Under the deck of a wheeled service robot, each drive wheel hangs on an arm that swings up and down. We need the bracket that holds the arm's pivot. Datum: the deck's underside, midway between its two M6 threads, which lie 26 mm apart along the direction of travel.

1. The pivot pin is level, square to travel and 50 mm below the datum. It is 9.96 mm thick, with 44.7 mm between its head and its clip.
2. The arm is 32 mm wide over its bushes and must turn freely without rattling. Its end is rounded at 13 mm about the pin.
3. When the robot leans on one wheel, the arm twists the pin with 26 N m about the line of travel.
4. The floor is 100 mm below the datum; keep at least 30 mm clear.
5. Yearly need: 200.

Two widths matter: the arm must fit inside and the pin's grip outside. Folded sheet would scatter too much for both, so the fork is milled from 6061-T6, with both widths cut in one pass. That gives 32.4 mm inside, for 0.4 mm of play, and 44.4 mm outside, 0.3 mm less than the pin's grip.

The twist loads the legs with 26,000/38.4 = 677 N each, one up and one down. Between leg and screw head the 6 mm web, 44 mm long, sees about 36 MPa.

The inner corners have a 9.5 mm radius, so a stout cutter can reach through the 44 mm length. A flat of 13.4 mm remains for the 10.5 mm screw heads. The legs end at 63 mm, which leaves 8 mm of metal under the pin's holes and 37 mm to the floor. Those 10 mm holes are reamed in line afterwards, so that the pin doesn't bind.

The model, in build123d:

```python
"""Pivot fork. Milled, so that both of its widths fit. Its web lies on z = 0; it hangs upside down under the deck."""

from build123d import *

SIDES = (1, -1)  # its left, its right
CLEAR = {3: 3.4, 4: 4.5, 5: 5.5, 6: 6.6, 8: 9}
LEAD_IN = 0.5
DECK_Z = 100
WHEEL_D = 100
AXLE_Z = WHEEL_D / 2
SWING_T = 30
PIVOT = (-90, 0)
BUSH_FLANGE = (18, 1)
FORK_T, FORK_L, FORK_W, FORK_DROP, FORK_R, FORK_HOLES = 6, 44, SWING_T + 2 * BUSH_FLANGE[1] + 0.4, 63, 9.5, (13, -13)
PIN_D = 10


def facing(origin, way):
    """A plane whose z points that way, with its x level."""
    way = Vector(way).normalized()
    return Plane(origin, x_dir=(1, 0, 0) if abs(way.Z) > 0.99 else Vector(0, 0, 1).cross(way).normalized(), z_dir=way)


PIN_DROP = DECK_Z - AXLE_Z - PIVOT[1]

inside, outside = FORK_W / 2, FORK_W / 2 + FORK_T
with BuildPart() as fork:
    with BuildSketch(Plane.XZ) as outline:
        Polygon((-outside, 0), (outside, 0), (outside, FORK_DROP), (inside, FORK_DROP), (inside, FORK_T), (-inside, FORK_T), (-inside, FORK_DROP), (-outside, FORK_DROP), align=None)
        fillet(outline.vertices().group_by(Axis.Y)[1], FORK_R)
        chamfer(outline.vertices().group_by(Axis.Y)[-1], 2 * LEAD_IN)
    extrude(amount=FORK_L / 2, both=True)
    with Locations(*[(0, y) for y in FORK_HOLES]):
        Hole(CLEAR[6] / 2)
    with Locations(*[facing((s * outside, 0, PIN_DROP), (s, 0, 0)) for s in SIDES]):
        CounterSinkHole(PIN_D / 2, PIN_D / 2 + LEAD_IN, FORK_T, 90)

result = fork.part
```
